The lowest cover at each end of a driverless vehicle closes the space between the floor and a scan slot that begins at 185. It must come off from the end, for service.

Datum: floor, centre line and the vehicle's end face. The body is 650 wide; side skirts begin 201 behind the face. The 10 mm floor plate lies from 130 to 140. Its front edge is 2 behind the face. It is 643 wide there and widens over a ramp to 646, reached 108 behind the face. Its edges have M5 threads at height 135, 120 and 182 behind the face.

A U-shaped rubber bumper, 56 high, is centred at 60. It takes M5 screws from inside at 0 and ±240 across, and 120 back on each flank; its lead enters 120 left of centre. A ledge is fixed inside your upper edge for good. The floor has 10 mm humps. 50 a year.

The skirt must slide on past the plate and end up tight. A U of 2 mm DC01 with two folds is 646 wide inside: it passes the plate's nose with 1.5 mm a side, and only the last 91 mm of each leg ride up the ramp and spring onto the land.

Four M5 screws, two a side, then hold it to the plate's edges. All are reached from the flanks, above the bumper.

It runs from 35 to 185. The bumper hangs 3 mm lower, at 32, so it meets an obstacle before the sheet does, and both clear the 10 mm humps. The legs end 199 behind the face, 2 mm short of the side skirts.

Bumper holes are 5.5 for M5, and the lead gets a 10 mm hole. Everything is laser-cut in the flat, then folded. The skirt is coated after the ledge is welded in, so that no bare seam is left near the floor.

CAD program (CadQuery, mm):

```python
"""End skirt. The origin lies on the centre line and the vehicle's end face, at the skirt's lower edge, 35 above the floor; y runs into the vehicle."""

import cadquery as cq

WIDTH = 650
LENGTH = 1400
HX, HY = WIDTH / 2, LENGTH / 2
SKIN = 2  # sheet of all covers, and their inside bend radius
GAP = 1  # from a seam's middle to each cover
SEAM_Y = 500  # from the vehicle's middle to the seam between end skirt and side skirts
SKIRT_Z = 35
SLOT_Z = 185
CLEAR = {3: 3.4, 4: 4.5, 5: 5.5, 6: 6.6, 8: 9, 10: 11}  # ISO 273 clearance holes
LEAD_HOLE = 10  # for a sensor's lead
SEAM_SCREW = 18
END_SKIRT_SCREW_Y = (580, SEAM_Y + SEAM_SCREW)
BUMPER_Z = (60, 440)
BUMPER_SCREW_X, BUMPER_SCREW_Y = (-240, 0, 240), 580
BUMPER_LEAD_X = -120
PLATE = 10
FLOOR_Z = 130

depth = HY - SEAM_Y - GAP
height = SLOT_Z - SKIRT_Z
bumper_z = BUMPER_Z[0] - SKIRT_Z
plate_z = FLOOR_Z + PLATE / 2 - SKIRT_Z

# Sheet that runs across the front and back along both flanks
inside = (
    cq.Workplane("XY", origin=(0, SKIN, 0))
    .box(WIDTH - 2 * SKIN, depth, height, centered=(True, False, False))
    .edges("|Z and <Y")
    .fillet(SKIN)
)
skirt = (
    cq.Workplane("XY")
    .box(WIDTH, depth, height, centered=(True, False, False))
    .edges("|Z and <Y")
    .fillet(2 * SKIN)
    .cut(inside)
)

# Bumper screws and sensor lead in the front
front_screws = (
    cq.Workplane("XZ")
    .pushPoints([(x, bumper_z) for x in BUMPER_SCREW_X])
    .circle(CLEAR[5] / 2)
    .extrude(-SKIN)
)
lead = cq.Workplane("XZ").center(BUMPER_LEAD_X, bumper_z).circle(LEAD_HOLE / 2).extrude(-SKIN)

# Bumper and floor plate screws, through both flanks
flank_screws = (
    cq.Workplane("YZ")
    .pushPoints([(HY - BUMPER_SCREW_Y, bumper_z), *[(HY - y, plate_z) for y in END_SKIRT_SCREW_Y]])
    .circle(CLEAR[5] / 2)
    .extrude(HX + SKIN, both=True)
)

result = skirt.cut(front_screws).cut(lead).cut(flank_screws)
```
